- Upper half of a clamp that keeps eight lines from pulling at the ends of a moving cable chain.
- Datum: the lines' common centre plane and the clamp's middle.
- Lines, position and diameter in mm: −68, 14; −49, 14; −21, 8; −7, 7; 8, 8; 23, 9; 51, 9; 68, 10.
- The lower half meets the cap at the centre plane. M6 screws come up through it at ±35 mm and reach at most 16 mm above the plane.
- Tightest place: 169 mm between two bars, with the chain sliding 27 mm above the plane.
- One line is an air hose and must not be crushed.
- Coolant mist, 5 to 40 °C.
- Four per machine, 120 a year.

Nothing may stand up into the chain's path, so the screws come from below and the cap itself holds the M6 threads. No nut or head lies on top.

Acetal is kind to cable jackets, resists coolant and takes a thread. The profile, grooves included, is milled from 15 mm sheet with a 6 mm cutter, which fits even the 7 mm groove; the two screw holes are then drilled and tapped in a jig. It is not laser cut: in acetal this thick the cut tapers by about as much as the grooves' 0.2 mm bite, and the fumes hold formaldehyde.

At 164 mm long the cap leaves 2.5 mm to each bar. Its 16 mm height matches the longest screw reach, leaves 9 mm over the 14 mm cables, and stays 11 mm under the chain.

Each groove is 0.2 mm shallower than half its line. With a matching lower half, every jacket is squeezed by 0.4 mm: enough to grip, while the closed faces stop the hose being crushed. The screws sit in the wider gaps between lines, with at least 4 mm of wall.

CAD program (CadQuery, mm):

```python
"""Feeder cap. Up is +y, from the lines' centre plane at y = 0; the lines run along z, and z = 0 is one face of the cap."""

import cadquery as cq

CLAMP_T, CLAMP_BITE = 15, 0.2
LENGTH, CAP = 164, 16
SCREW, SCREWS = 6, (-35, 35)
# a lane is a cable's place and diameter
FEEDERS = {"travel motor": (-68, 14), "lift motor": (-49, 14), "brake": (-21, 8), "earth": (-7, 7), "air": (8, 8), "travel encoder": (23, 9), "lift encoder": (51, 9), "trunk": (68, 10)}

cap = (
    cq.Workplane("XY")
    .center(0, CAP / 2)
    .rect(LENGTH, CAP)
    .extrude(CLAMP_T)
    .edges("|Z and >Y")
    .fillet(2)
)

# The halves meet at y = 0; their grooves are a little shallow, and squeeze the cables' jackets.
for x, d in FEEDERS.values():
    cap = cap.cut(cq.Workplane("XY").center(x, -CLAMP_BITE).circle(d / 2).extrude(CLAMP_T))

# Screw holes
screw_holes = (
    cq.Workplane("XZ", origin=(0, -1, CLAMP_T / 2))
    .pushPoints([(x, 0) for x in SCREWS])
    .circle(SCREW / 2)
    .extrude(-(CAP + 2))
)

result = cap.cut(screw_holes)
```
